Lid over the rear hatch of a tracked robot; cargo is laid on it.

- Datum: centre of the hatch, which is 380 mm across (x) and 372 mm along (y).
- It lies on a steel rim, 14 mm wide, whose outer edge is 27 mm outside the hatch on all sides, with 39 mm corner radii. A foam gasket inside the rim is squeezed by the lid.
- The rim has twelve M4 threads: at x = ±210 with y = ±58 and ±174, and at x = ±63.3 with y = ±206.
- Load: 932 N spread over the lid.
- It comes off for service of the drives. Mud and rain.
- 30 a year.

The lid has to be a floor and a seal, so stiffness sets its thickness. I take a flat 2.66 mm S235 sheet. Treated as a plate simply supported round the rim's 406 mm opening, it sees 0.29 x 932 / 2.66² = 38 MPa and sags about 1.7 mm. The gasket lies next to the rim, where the sag is smallest. Ribs or folded edges would add work and get in the way of cargo.

It is laser-cut to 434 x 426 mm, flush with the rim's outer edge, with the same 39 mm corners. Nothing overhangs to be caught by a boot or a crate.

The twelve holes are 5 mm for M4 screws. That play takes up the distortion of a rim welded to thin sheet, so a lid needs no fitting by hand. Powder coating protects it, and since it is flat it is easily replaced when bent.

The part in CadQuery (millimetres):

```python
"""Rear cover."""

import cadquery as cq

SIDES = (1, -1)  # left, right
SHEET = 2.66
CLEAR = {3: 3.4, 4: 4.5, 5: 5.5, 6: 6.6, 8: 9, 10: 11}  # clearance holes
HATCH_HALF, HATCH_R, COVER_LAP, COAMING_W = 190, 12, 27, 14  # half the hatch's width, its corner radius, how far the lid reaches past it, width of the rim
HATCHES = {"front": (258, 268, 3), "rear": (644, 372, 4)}  # middle, length, screws along a side


def square(half_x, half_y):
    return [(sx * half_x, sy * half_y) for sx, sy in ((1, 1), (-1, 1), (-1, -1), (1, -1))]


def cover_screws(hatch):
    _, length, count = HATCHES[hatch]
    half_x, half_y = HATCH_HALF + COVER_LAP - COAMING_W / 2, length / 2 + COVER_LAP - COAMING_W / 2
    return [(s * half_x, (length / 2 - HATCH_R) * (2 * k / (count - 1) - 1)) for s in SIDES for k in range(count)] + square(HATCH_HALF / 3, half_y)


hatch = "rear"
thickness = SHEET
outer = COVER_LAP
hole = CLEAR[4] + 0.5

cover = (
    cq.Workplane("XY")
    .rect(2 * (HATCH_HALF + outer), HATCHES[hatch][1] + 2 * outer)
    .extrude(thickness)
    .edges("|Z")
    .fillet(HATCH_R + outer)
)
screw_holes = cq.Workplane("XY").pushPoints(cover_screws(hatch)).circle(hole / 2).extrude(thickness)

result = cover.cut(screw_holes)
```
